We want a locating element that fixes the position of bolted joints on a gripper, so that fingers can be swapped and return to the same place. Every joint has two of them, each round an M5 screw.

One side of the joint has a 7.96 mm seat, 2 mm deep, in which the element must stay for good. The other side has a standard 8 H7 seat, also 2 mm deep, and must lift off by hand. The two faces have to meet fully. The worst joint is a finger foot with its pair 16 mm apart: at 8 bar about 180 N acts 116 mm to the side, so each element takes about 1,300 N across the joint. Six go into each gripper, which makes 600 a year.

The screw must pass through the middle, so this is a short ring. The outside is 7.99 mm: 0.03 mm tight in the 7.96 mm seat, where it stays, and a close slip fit in 8 H7.

The two seats together are 4 mm deep, and I make the ring 3.8 mm long so the joint's faces always close before it bottoms. The 5.3 mm bore clears the M5 screw and leaves 28 mm² of ring. At 1,300 N that shears at about 46 MPa, modest for heat-treated 42CrMo4. The hard-wearing steel matters more for the many times a finger is slipped on and off.

Both outer edges have 0.3 mm chamfers to start the press fit and guide the finger on. It is turned complete from heat-treated bar in one chucking, with no hardening afterwards to distort it.

The part in build123d (millimetres):

```python
"""Centring sleeve."""

from build123d import *

LEAD_IN = 0.3
SLEEVE_D = 8
SLEEVE_BORE = 5.3
SLEEVE_LENGTH = 3.8
SLEEVE_PLAY = 0.01
ON_BASE = (Align.CENTER, Align.CENTER, Align.MIN)
outside = SLEEVE_D - SLEEVE_PLAY
inside = SLEEVE_BORE
length = SLEEVE_LENGTH
edge = LEAD_IN

with BuildPart() as part:
    Cylinder(outside / 2, length, align=ON_BASE)
    if edge:
        chamfer(part.edges().filter_by(GeomType.CIRCLE), edge)
    if inside:
        Hole(inside / 2)

result = part.part
```
